- Closes one upright corner of the electronics bay in a portable fuel cell power station. The fans must draw through the filter, not from the gas bay or the room round the chassis.
- Datum: the corner of tray floor and tray side flange, at the bulkhead's inner face. Sizes run inward from the flange and up from the floor.
- The bulkhead ends 2 mm from the flange. Its foot on the floor is 1.5 mm thick. Above 204 mm it is notched as far as 18.5 mm inward.
- A rail butts against the bulkhead: 4 to 12 mm inward, underside at 195 mm. Its ledge reaches 18 mm inward, underside at 205 mm.
- A thin side panel and the foam strip behind it stop 3 mm short of the bulkhead and must end airtight.
- Air at −10 to 40 °C outside, warmer within. No load.
- 2,400 a year: half for this corner, half for its mirror image at the bay's other end.

The gaps here are a 2 mm slit, a notch round a rail and two loose panel ends. One soft pad on the bulkhead can close all but a few square millimetres of them, so I cut it from self-adhesive closed-cell foam with a steel-rule die. The adhesive is on one face only, so the two ends of the bay need pads of opposite hand: the same die cuts half of them with the adhesive up and half with it down.

- **Thickness 4.5 mm:** the panel and its strip stop 3 mm from the bulkhead, so their ends sink 1.5 mm into the foam, a third of its thickness.
- **Width 22 mm:** it starts at the tray's flange, covers the slit, and passes the end of the bulkhead's notch by 3.5 mm.
- **Rail cut-out:** its edges overlap the rail's underside, inner face and ledge by 0.5 mm each, so the foam is pressed against all three.
- **Foot:** it starts 1 mm above the floor, where the bulkhead's foot is 1.5 mm thick, and so is pressed there by 0.5 mm too.

The model, in CadQuery:

```python
"""Corner seal. On a bulkhead, round the rail; the ends of side panel and foam strip press into it. X = 0 at the tray's flange, with -X inward; Y = 0 on its floor; Z = 0 midway through the foam, 2.25 from the bulkhead's inner face."""

import cadquery as cq

PLATE = 2
TRAY_Z = -215
TRAY_HALF = 227
FLOOR = TRAY_Z + PLATE
DECK_Z = -6
BAY_H = DECK_Z - FLOOR
FRAME_HALF = TRAY_HALF - 2 * PLATE
RAIL_W = 8
RAIL_H = 12
RAIL_X = FRAME_HALF - RAIL_W / 2 - 2
SIDE_SEAL = (14, 4.5)
CORNER_SEAL_W = 22

rail, top = RAIL_X - RAIL_W / 2 + 0.5 - TRAY_HALF + PLATE, BAY_H + 0.5
seal = (
    cq.Workplane("XY")
    .polyline([
        (0, 1),
        (0, top - RAIL_H),
        (rail, top - RAIL_H),
        (rail, top - PLATE),
        (-CORNER_SEAL_W, top - PLATE),
        (-CORNER_SEAL_W, 1),
    ])
    .close()
    .extrude(SIDE_SEAL[1] / 2, both=True)
    .edges("|Z and (not <X) and (not >X)")
    .fillet(1)
)

result = seal
```
